- Closes the power-lead outlet on top of a motor and keeps a rubber grommet squeezed round four leads, without screws.
- Datum: top of the outlet's foot plate. From it rises a neck, 16.8 x 7.6 mm and 9.4 mm high. It is hollow, 15.1 x 5.4 mm inside, and filled with resin to 0.6 mm below its rim.
- Each long side of the neck has three barbs at 6 mm pitch, 1.8 mm wide. Their flat undersides are 7.5 mm up and they stand out by about 0.5 mm; their upper sides slope.
- On the neck lies the grommet: 16.8 x 7.6 mm, 3 mm thick when free, with four holes of 1.9 mm, to be squeezed by a fifth.
- Leads: four, 2.3 mm across, at 4 mm pitch, leaving straight up. Their pull is taken elsewhere.
- Total height up to 15 mm above the plate.
- Hosed water, 40 °C air, warm motor. 30,000 a year.

Snapping over six barbs asks for a wall that bends and recovers. PA6 does this better than a glass-filled plastic, so the cap is injection moulded in it with walls of 1 mm.

The ceiling comes 2.4 mm above the neck, which is to press the 3 mm grommet by 20%. The rubber then pushes the cap up against the barbs and takes out the play.

A grommet of 16.8 x 7.6 mm is too big for this. Rubber gives way but hardly shrinks, and there are (16.8 x 7.6 - 4 x 2.84) x 3 = 349 mm³ of it. Round the leads, the cap leaves (16.95 x 7.75 - 4 x 4.15) x 2.4 = 275 mm³ and the hollow of the neck 39 mm³, together 314 mm³; the lead holes and the three small openings in one long side add only 16 mm³. The cap would jam before it hooks in, or strain its barbs. So the grommet's designer is asked to make it 16.2 x 6.8 mm, with the same thickness and holes: that is 296 mm³, which leaves 18 mm³ free, and it still covers the neck's rim by 0.5 mm or more all round. The cap is drawn for this smaller grommet.

Each barb springs into a window 2.4 mm wide, and the window's lower edge hooks under it by about 0.35 mm. The windows go right through the wall, so slides in the mould can form them from both sides.

Four holes of 2.7 mm let the leads through with 0.4 mm to spare; sealing is the grommet's work. Sides have 0.5° of draft. The skirt ends 2.3 mm above the foot plate, so it can't touch there before the barbs engage. The top lies 12.8 mm above the plate.

The model, in OpenSCAD:

```openscad
// Outlet cap. Heights, also those named _Y, count from the motor's shaft axis: the top of the foot plate lies at z = 42.2.

$fn = 96;

BODY_DRAFT = 0.5;
LEAD_PITCH = 4;
LEAD_D = 2.3;
CAP_W = 19;
CAP_L = 9.8;
CAP_WALL = 1;
CAP_Y = 44.5;
CAP_TOP = 55;
NECK_Y = 51.6;
BARB_Y = 49.7;
BARB_PITCH = 6;
BAND_Y = 51.2;
LEADS = [for (k = [0:3]) (k - 1.5) * LEAD_PITCH];
eps = 0.01;

// A rounded block that narrows upwards; w, l and r hold at z = 0, and it can reach below that.
module drafted(w, l, r, h, below = 0) {
    slope = tan(BODY_DRAFT);
    hull()
        for (x = [-1, 1], y = [-1, 1])
            translate([x * (w / 2 - r), y * (l / 2 - r), -below])
                cylinder(r1 = r + below * slope, r2 = r - h * slope, h = h + below);
}

// A box centred in x and y that stands on z = 0.
module block(w, l, h) {
    translate([-w / 2, -l / 2, 0])
        cube([w, l, h]);
}

module outlet_cap() {
    difference() {
        union() {
            translate([0, 0, CAP_Y])
                drafted(CAP_W + 0.1, CAP_L + 0.1, 0.7, CAP_TOP - CAP_Y);
            translate([0, -CAP_L / 2 + 0.1, BAND_Y])
                block(CAP_W - 1.6, 0.8, CAP_TOP - BAND_Y);
        }
        translate([0, 0, CAP_Y])
            drafted(CAP_W - 2 * CAP_WALL + 0.1, CAP_L - 2 * CAP_WALL + 0.1, 0.5,
                    CAP_TOP - CAP_WALL - CAP_Y, below = eps);
        for (x = [-BARB_PITCH, 0, BARB_PITCH]) {
            translate([x, 0, BARB_Y])
                block(2.4, CAP_L + 2, BAND_Y - BARB_Y);
            translate([x, -CAP_L / 2, BAND_Y + 1.7])
                cube([1.6, 3, 1.6], center = true);
        }
        for (x = [-CAP_W / 2, CAP_W / 2])
            translate([x, 1.9, CAP_TOP - 1.6])
                block(0.8, 1.6, 1.6 + eps);
        for (x = LEADS)
            translate([x, 0, NECK_Y])
                cylinder(d = LEAD_D + 0.4, h = CAP_TOP - NECK_Y + eps);
    }
}

outlet_cap();
```
